A pool robot's debris is caught in a container that the owner lifts out. Water enters through its hinged bottom and leaves through filter mesh.

From the centre of the bottom rim:
- Bottom door: seals under a rim 120 × 196 mm on a 2.3 mm strip. Its 3 mm hinge pins lie at x = −64, z = 2, in eyes 8 mm wide and 7.4 mm across, ending at y = ±87.7; it must stop at 125 degrees, where a flat on each eye, 4 mm from the pin's axis, faces up. A lip on the door, broken only at the latch and from each hinge eye round the corner to x = −48, stands 0.3 mm outside the rim and keeps the walls on the strip when they are pressed outward.
- Door latch: a springy loop 0.3 mm outside the rear wall, with a window 19 mm wide from z = 13 to 20.
- Six mesh panels, 84 × 136 mm, welded inside.
- Handle bow inside the top, on 3 mm pins at x = 0, z = 168.
- A sponge profile clips on a 2 mm top edge at z = 176.
- Must pass an opening of 143.9 × 212.9 mm.
- Holds 3 l and 2 kg; 45 N lift; 10 kPa outward when clogged.
- 5,000 a year.

A clogged mesh turns the walls into pressure panels: 10 kPa on a long wall of about 195 × 160 mm is some 310 N. Plain PP would bulge, so I use PP with 30% glass, injection moulded with slides for the outside.

Walls are 2 mm and draw in by 1 degree toward the bottom. Behind each mesh panel are six windows of 36 × 40 mm with 4 mm bars between them. Three hoops run round the outside, two behind the bars and one at the collar, and ten upright stays tie them together. Hoops reach 142 × 211 mm, so they pass the opening with about 1 mm to spare. The stays' sloped ends lead them past its edge.

Above z = 162 the two long walls step out by 3.5 mm, which makes room for the handle bow. A 2 mm flange takes the sponge profile.

Two 3 mm hinge lugs carry the door, with a shelf over each as its stop. A ramped catch, 17 mm wide, takes the latch loop.

CAD program (CadQuery, mm):

```python
"""Basket. The centre of its bottom rim lies at x = 188.5, y = 0, z = 36 here, and its rear wall faces +x."""

import math
import cadquery as cq

draft = 1
pin_hole = 3.25
running = 0.3
basket_x, basket_half, basket_corner, basket_wall = (122, 255), 101, 10, 2
basket_z, basket_flange, basket_step = (36, 212), 2, 3.5
latch_z = (49, 56, 67)
catch_w = 17
catch_h = 1.6
mesh_size = (84, 136)
mesh_z = 130
mesh_y = 45
mesh_bar, basket_rib_t, basket_rib_out, basket_rib_z = 4, 2.4, 4.5, (44, 72)
window_size = ((mesh_size[0] - 3 * mesh_bar) / 2, (mesh_size[1] - 4 * mesh_bar) / 3)
window_corner = 3
basket_mid = sum(basket_x) / 2
carrier_z = 204
carrier_h = 8
collar_foot = carrier_z - carrier_h / 2 - basket_wall
hoop_z = [mesh_z + way * (window_size[1] + mesh_bar) / 2 for way in (-1, 1)] + [collar_foot + 0.6]
door_axis = (124.5, 38)
eye_r = 3.7
lug_y, door_eye_w = (88, 91), 8


def tan(degrees):
    return math.tan(math.radians(degrees))


def oblong(length, width, r, z):
    """A rounded rectangle about the basket's middle; length and width lie between the centres of its corners."""
    return cq.Workplane("XY", origin=(basket_mid, 0, z)).rect(length, width).offset2D(r)


def basket_outline(z, grow=0):
    length = basket_x[1] - basket_x[0] - 2 * basket_corner
    return oblong(length, 2 * (basket_half - basket_corner), basket_corner + grow, z)


def basket_in(z):
    """How far the basket's walls have drawn in at this height."""
    return (basket_z[1] - z) * tan(draft)


def basket_plan(z, inside=0):
    """The basket's outline under its collar."""
    length = basket_x[1] - basket_x[0] - 2 * (basket_step + basket_corner)
    return oblong(length, 2 * (basket_half - basket_corner), basket_corner - basket_in(z) - inside, z)


def basket_body(inside=0, past=0):
    top, ledge = basket_z[1] + past, collar_foot + inside
    collar = basket_outline(top, past * tan(draft) - inside).extrude(ledge - top, taper=draft)
    return collar.union(basket_plan(ledge, inside).extrude(basket_z[0] - past - ledge, taper=draft))


def mesh_places():
    """Each mesh panel's middle on the inner face of a wall, with z pointing in."""
    gap = basket_wall + basket_in(mesh_z)
    walls = [((basket_x[0] + basket_step + gap, y), 90) for y in (-mesh_y, mesh_y)]
    walls += [((basket_x[1] - basket_step - gap, y), -90) for y in (-mesh_y, mesh_y)]
    walls += [((basket_mid, basket_half - gap), 0), ((basket_mid, gap - basket_half), 180)]
    return [
        cq.Location((x, y, mesh_z), (0, 0, 1), turn) * cq.Location((0, 0, 0), (1, 0, 0), 90 - draft)
        for (x, y), turn in walls
    ]


def basket_windows(place):
    width, height = window_size
    return (
        cq.Workplane(cq.Plane(place))
        .workplane(offset=-basket_wall - 1)
        .rarray(width + mesh_bar, height + mesh_bar, 2, 3)
        .rect(width - 2 * window_corner, height - 2 * window_corner)
        .offset2D(window_corner)
        .extrude(basket_wall + 1.5)
    )


def basket_hoop(z):
    """A rib round the basket, behind a row of bars or at its collar; it thins outward."""
    root, tip = basket_rib_t / 2, basket_rib_t / 2 - 0.15
    rows = [
        (basket_plan(z, 1), -root),
        (basket_outline(z, basket_rib_out), -tip),
        (basket_outline(z, basket_rib_out), tip),
        (basket_plan(z, 1), root),
    ]
    wires = [plan.translate((0, 0, rise)).val() for plan, rise in rows]
    return cq.Workplane(obj=cq.Solid.makeLoft(wires, True))


def basket_stay(reach, step, foot, y, turn):
    """An upright rib on a wall that faces +x before the turn, whose collar lies at reach. Its ramps lead the hoops past the opening's edge."""
    top, out = collar_foot + 8, reach + basket_rib_out + 0.1

    def inside(z):
        return reach - step - basket_in(z) - 1

    side = [
        (inside(foot), foot),
        (inside(foot) + 1, foot),
        (out, foot + 22),
        (out, collar_foot + 2),
        (reach - 0.5, top),
        (inside(top), top),
    ]
    wires = [
        cq.Wire.makePolygon(
            [(x, y + way * (basket_rib_t / 2 - (x - inside(top)) * tan(draft)), z) for x, z in side],
            close=True,
        )
        for way in (-1, 1)
    ]
    stay = cq.Workplane(obj=cq.Solid.makeLoft(wires, True))
    return stay.rotate((0, 0, 0), (0, 0, 1), turn).translate((basket_mid, 0, 0))


def basket_back(z):
    """The outer face of the basket's rear wall."""
    return basket_x[1] - basket_step - basket_in(z)


door_stop = eye_r + 0.3
door_eye_y = (lug_y[0] - running - door_eye_w, lug_y[0] - running)

basket = basket_body().union(basket_outline(basket_z[1] - basket_wall, basket_flange).extrude(basket_wall))

# Hoops and stays carry the pumps' 10 kPa when the mesh is clogged; those beside the latch also keep its lip from hooking under the opening's edge
half_length, (low, high) = basket_x[1] - basket_mid, basket_rib_z
for z in hoop_z:
    basket = basket.union(basket_hoop(z))
for turn in (90, 270):
    for y in (-mesh_y, mesh_y):
        basket = basket.union(basket_stay(basket_half, 0, high, y, turn))
for turn in (0, 180):
    for y in (-mesh_y, 0, mesh_y):
        foot = high if (turn, y) == (0, 0) else low
        basket = basket.union(basket_stay(half_length, basket_step, foot, y, turn))

basket = basket.cut(basket_body(basket_wall, 1))
for place in mesh_places():
    basket = basket.cut(basket_windows(place))

# Hinge lugs, ramped so that they slide past the opening's edge, and a shelf over each that stops the door
(x, z), face = door_axis, basket_x[0] + basket_step + basket_in(basket_z[0])
lug = (
    cq.Workplane("XZ", origin=(0, lug_y[1], 0))
    .polyline([
        (face + 1, basket_z[0]),
        (x, basket_z[0]),
        (x - door_stop, z),
        (x - door_stop, z + door_stop + 2),
        (face - 0.3, z + 28),
        (face + 1, z + 28),
    ])
    .close()
    .extrude(lug_y[1] - lug_y[0])
)
eye = cq.Workplane("XZ", origin=(0, lug_y[1], 0)).moveTo(x, z).circle(eye_r).extrude(lug_y[1] - lug_y[0])
shelf = (
    cq.Workplane("XY")
    .box(face + 1 - x + door_stop, lug_y[1] - door_eye_y[0], 2, centered=False)
    .translate((x - door_stop, door_eye_y[0], z + door_stop))
)
lug = lug.union(eye).union(shelf)
basket = basket.union(lug).union(lug.mirror("XZ"))

pin_holes = (
    cq.Workplane("XZ")
    .pushPoints([door_axis, (basket_mid, carrier_z)])
    .circle(pin_hole / 2)
    .extrude(basket_half + 1, both=True)
)
basket = basket.cut(pin_holes)

# Ramped catch for the door's loop
low, high = latch_z[0] + 1, latch_z[1] - 0.2
if high < low + catch_h:
    high = latch_z[1] - 0.2
back = basket_back(high)
catch = (
    cq.Workplane("XZ")
    .polyline([(back - 1, low - 1), (back + catch_h, high - 1), (back + catch_h, high), (back - 1, high)])
    .close()
    .extrude(catch_w / 2, both=True)
)
basket = basket.union(catch)

result = basket
```
